Between a lift's motor and its ball screw lies a one-to-one drive with 62.5 mm between the shafts, and this is the wheel on the screw. The motor's brake holds the raised load through it, so it must not slip or break. The screw's end is 14 mm in diameter with a key 5 mm wide and 14 mm long. From the shim at its shoulder to the retaining ring there are 19 mm, and the partner wheel's rim runs 9 to 19 mm from that shim; the partner will copy your teeth. Torque reaches 13 N m in both directions, in grease under a guard. We build 500 a year.

A brake that holds a load wants steel all the way, so I use spur gears. With 50 teeth of module 1.25 the pitch diameter is 62.5 mm, which makes two equal wheels fit the shaft distance exactly.

At 13 N m the teeth carry 13/0.03125 = 416 N. On a 10 mm face that is about 80 MPa at the root. Wear matters more than strength, so the blank is tempered 42CrMo4, hobbed, with hardened teeth and a ground bore. The teeth are thinned for 0.1 mm of backlash.

The teeth sit at the outer end, in line with the partner's rim. A 26 mm hub fills the remaining 9 mm back to the shim, so the full 19 mm of bore guides the wheel and backs the key. The keyway is broached right through, which is the simplest cut. Six 11 mm holes lighten the web and still leave 4 mm under the teeth.

The model, in FreeCAD:

```python
"""Lift gear."""

import math

import FreeCAD as App
import Part
from FreeCAD import Vector

DOWN = Vector(0, 0, -1)
MODULE = 1.25
TEETH = 50
BACKLASH = 0.1
GEAR_W = 10
GEAR_L = 19
GEAR_HUB_D = 26
GEAR_BORE = 14
GEAR_WINDOW_D, GEAR_WINDOW_PCD = 11, 40
KEY_W = 5
KEYWAY_TO = 9.3
GEAR_SPAN = MODULE * TEETH


def ring(d, count, first=0):
    """Points on a bolt circle."""
    return [(d / 2 * math.cos(a), d / 2 * math.sin(a)) for a in (math.radians(first + k * 360 / count) for k in range(count))]


LEAD_IN = 0.5


def through_bore(x, y, d, thick):
    """A bore through a plate that lies about z = 0, with a lead-in at both faces."""
    r, h = d / 2, thick / 2
    bore = Part.makeCylinder(r, thick, Vector(x, y, -h))
    lower = Part.makeCone(r + LEAD_IN, r, LEAD_IN, Vector(x, y, -h))
    upper = Part.makeCone(r, r + LEAD_IN, LEAD_IN, Vector(x, y, h - LEAD_IN))
    return bore.multiFuse([lower, upper]).removeSplitter()


def gear_windows(length):
    return [Part.makeCylinder(GEAR_WINDOW_D / 2, GEAR_W, Vector(x, y, length), DOWN) for x, y in ring(GEAR_WINDOW_PCD, 6, 30)]


def gear_outline():
    """Involute teeth of 20 degrees, one of them on +x."""
    pitch = GEAR_SPAN / 2
    root, tip, base = pitch - 1.25 * MODULE, pitch + MODULE, pitch * math.cos(math.radians(20))

    def involute(r):
        return math.tan(math.acos(base / r)) - math.acos(base / r)

    def half(r):
        return (math.pi * MODULE - BACKLASH) / (4 * pitch) + involute(pitch) - involute(r)

    def point(r, k, side):
        a = math.tau * k / TEETH + side * half(r)
        return Vector(r * math.cos(a), r * math.sin(a), 0)

    edges = []
    for k in range(TEETH):
        edges += [
            Part.Arc(*(point(r, k, -1) for r in (root, pitch, tip))).toShape(),
            Part.Arc(*(point(tip, k, side) for side in (-1, 0, 1))).toShape(),
            Part.Arc(*(point(r, k, 1) for r in (tip, pitch, root))).toShape(),
            Part.Arc(point(root, k, 1), point(root, k + 0.5, 0), point(root, k + 1, -1)).toShape(),
        ]
    return Part.Face(Part.Wire(edges))


length = GEAR_L

part = gear_outline().translated(Vector(0, 0, length)).extrude(DOWN * GEAR_W)
part = part.fuse(Part.makeCylinder(GEAR_HUB_D / 2, length)).removeSplitter()
part = part.cut([through_bore(0, 0, GEAR_BORE, length).translated(Vector(0, 0, length / 2)), *gear_windows(length)])
part = part.cut(Part.makeBox(KEYWAY_TO, KEY_W, length, Vector(0, -KEY_W / 2, 0)))

result = part.removeSplitter()
Part.show(result)
```
